Four of these carry a 75 g solar car that a small fan pushes with only about 27 mN, so it must roll easily. Pupils should see a road wheel with spokes and a tyre. Distances along the axle are from the car's centreline.

1. Axle: 2 mm steel rod, ending at 53 with a 0.3 mm chamfer, its centre 15 mm above the floor. Wheel and rod turn together.
2. A 4.8 mm collar on the rod ends at 42.2; leave a gap of at least 1 mm.
3. The car's side limit is 55.
4. The rod's end must be covered.
5. A child pushes the wheel on by hand, with 50 N at most.
6. Loads: 20 N upward from the floor, and a 20 N knock inward on the wheel's centre.
7. Hard floors, dry days, up to 60 °C.
8. 400,000 a year, from moulds without side slides.

Spokes, tyre and hub are one PP moulding, which is light and tough. The axle's height fixes the diameter at 30 mm.

The mould parts at mid-tread. Four rows of 72 grooves each run out toward their own side, so both halves pull free. The two middle rows stand 0.3 mm or more above the outer ones and are highest where they meet, so the wheel rolls on a narrow line.

The hub is blind and bottoms on the rod behind a 2 mm web. That covers the rod's end and takes the side knock directly: 20 N on the chamfered end's 1.5 mm² is 13 MPa. Three crush ribs, 3 mm long, grip the rod on 1.9 mm at the bottom of the 2.1 mm bore. The plain bore before them guides the rod straight. The push is estimated at 35 N, to be tested.

Six windows leave six spokes, each backed by a rib 1 mm thick. The hub ends 2 mm from the collar.

The model, in CadQuery:

```python
"""Wheel. The spoked face looks along +z; z = 0 is the middle of the tread."""

from math import cos, radians, sin, tan
import cadquery as cq

DRAFT = 1
LEAD_IN = 0.3
BORE_D, GRIP_D, GRIP_RIBS = 2.1, 1.9, 3
GRIP_W, GRIP_L = 0.3, 3  # crush ribs: about 35 N to press on or pull off
ROOT_R = 0.5  # inside corners of the mouldings
WHEEL_D, WHEEL_W = 30, 10
TREAD_BLOCKS, TREAD_ROW, TREAD_STEP, TREAD_CROWN = 72, 2.2, 0.35, 0.05
GROOVE_W, GROOVE_DEPTH = 0.45, 0.25
SHOULDER, SIDEWALL_DROP = 0.8, 0.6
SIPE_R, SIPE_L, SIPE_W, SIPE_DEPTH, SIPE_ANGLE = 13, 1.2, 0.4, 0.15, 35
FACE_D, FACE_GAP, FACE_RELIEF = 23.4, 0.5, 0.9
RIM_BORE, WEB_T = 26, 2
SPOKES, WINDOW_IN, WINDOW_OUT, WINDOW_ANGLE, WINDOW_CORNER = 6, 5.1, 9.9, 42, 0.8
CAP_D, CAP_GAP, STUD_D, STUD_R, CAP_RELIEF = 3.2, 0.45, 1, 3.8, 0.4
HUB_D, HUB_PROUD = 5, 0.8
RIB_T, RIB_H, RIB_R = 1, 5, 9


def slope(length, angle=DRAFT):
    return length * tan(radians(angle))


def around(tool, radius, count, start=0):
    """Copies of a body, evenly spaced on a circle about the axle."""
    return (
        cq.Workplane("XY")
        .polarArray(radius, start, 360, count)
        .eachpoint(lambda loc: tool.val().moved(loc))
    )


def bore_flutes(rib_w):
    """The flutes between the crush ribs of a bore."""
    depth = GRIP_L + LEAD_IN
    ribs = (
        cq.Workplane("XY", origin=(0, 0, -depth / 2))
        .polarArray(BORE_D / 2, 0, 360, GRIP_RIBS)
        .box(BORE_D, rib_w, 2 * depth)
    )
    return cq.Workplane("XY").circle(BORE_D / 2).extrude(-depth).cut(ribs)


def bore_profile(floor, mouth):
    """Half section of a blind bore through a rib, from its floor: the rib, its ramp, the plain length that guides the shaft, the lead-in."""
    return [(GRIP_D / 2, floor), (GRIP_D / 2, floor - GRIP_L), (BORE_D / 2, floor - GRIP_L - LEAD_IN), (BORE_D / 2, mouth + LEAD_IN), (BORE_D / 2 + LEAD_IN, mouth)]


r, top = WHEEL_D / 2, WHEEL_W / 2
web, hub_end, side, low = top - WEB_T, -top - HUB_PROUD, top - SIDEWALL_DROP, r - TREAD_STEP
flutes = bore_flutes(GRIP_W)

half = cq.Sketch().polygon([
    (0, web), *bore_profile(web, hub_end), (HUB_D / 2, hub_end), (HUB_D / 2 + slope(web - hub_end), web),
    (RIM_BORE / 2, web), (RIM_BORE / 2 + slope(web + top), -top),
    (low - 2 * TREAD_CROWN, -top), (low, -TREAD_ROW), (r - TREAD_CROWN, -TREAD_ROW), (r, 0),
    (r - TREAD_CROWN, TREAD_ROW), (low, TREAD_ROW), (low - 2 * TREAD_CROWN, side),
    (FACE_D / 2 + FACE_GAP, side), (FACE_D / 2 + FACE_GAP, top - FACE_RELIEF), (FACE_D / 2, top - FACE_RELIEF), (FACE_D / 2, top),
    (0, top), (0, web),
])
for z in (-top, side):
    half = half.reset().vertices(cq.selectors.NearestToPointSelector((low, z, 0))).fillet(SHOULDER)
for d in (HUB_D, RIM_BORE):
    half = half.reset().vertices(cq.selectors.NearestToPointSelector((d / 2, web, 0))).fillet(ROOT_R)
half = half.reset()
wheel = cq.Workplane("XZ").placeSketch(half).revolve(360, (0, 0, 0), (0, 1, 0))
wheel = wheel.cut(flutes.translate((0, 0, web)))

# Ribs behind the spokes
drafted = (
    cq.Workplane("XY", origin=(0, 0, web))
    .rect(WHEEL_D, RIB_T)
    .workplane(offset=-RIB_H)
    .rect(WHEEL_D - 2 * slope(RIB_H), RIB_T - 2 * slope(RIB_H))
    .loft()
)
rib = (
    cq.Workplane("XZ")
    .polyline([(BORE_D, web), (BORE_D, web - RIB_H), (RIB_R, web)])
    .close()
    .extrude(RIB_T, both=True)
    .intersect(drafted)
)
wheel = wheel.union(around(rib, 0, SPOKES, 180 / SPOKES))

# Windows between the spokes
c, s = cos(radians(WINDOW_ANGLE / 2)), sin(radians(WINDOW_ANGLE / 2))
window = (
    cq.Workplane("XY", origin=(0, 0, top))
    .moveTo(WINDOW_IN * c, -WINDOW_IN * s)
    .lineTo(WINDOW_OUT * c, -WINDOW_OUT * s)
    .threePointArc((WINDOW_OUT, 0), (WINDOW_OUT * c, WINDOW_OUT * s))
    .lineTo(WINDOW_IN * c, WINDOW_IN * s)
    .threePointArc((WINDOW_IN, 0), (WINDOW_IN * c, -WINDOW_IN * s))
    .close()
    .extrude(-WEB_T)
    .edges("|Z")
    .fillet(WINDOW_CORNER)
)
wheel = wheel.cut(around(window, 0, SPOKES))

# Hub cap in relief, and sunk studs round it
cap = (
    cq.Workplane("XY", origin=(0, 0, top))
    .circle(CAP_D / 2 + CAP_GAP)
    .circle(CAP_D / 2)
    .extrude(-CAP_RELIEF)
)
studs = (
    cq.Workplane("XY", origin=(0, 0, top))
    .polarArray(STUD_R, 0, 360, SPOKES)
    .circle(STUD_D / 2)
    .extrude(-CAP_RELIEF)
)
wheel = wheel.cut(cap).cut(studs)

# Slanted sipes on the sidewall
sipe = (
    cq.Workplane("XY")
    .box(SIPE_L, SIPE_W, SIPE_DEPTH, centered=(True, True, False))
    .rotate((0, 0, 0), (0, 0, 1), SIPE_ANGLE)
    .translate((0, 0, side - SIPE_DEPTH))
)
wheel = wheel.cut(around(sipe, SIPE_R, TREAD_BLOCKS))

# Four staggered rows of tread; each groove runs out toward its own side
for start, way, crest, stagger in ((TREAD_ROW, 1, low, 1), (0, 1, r, 0), (0, -1, r, 1), (-TREAD_ROW, -1, low, 0)):
    groove = (
        cq.Workplane("XY", origin=(0, 0, start))
        .rect(2 * GROOVE_DEPTH, GROOVE_W)
        .workplane(offset=way * top)
        .rect(2 * (GROOVE_DEPTH + slope(top)), GROOVE_W + 2 * slope(top))
        .loft()
    )
    wheel = wheel.cut(around(groove, crest, TREAD_BLOCKS, stagger * 180 / TREAD_BLOCKS))

result = wheel
```
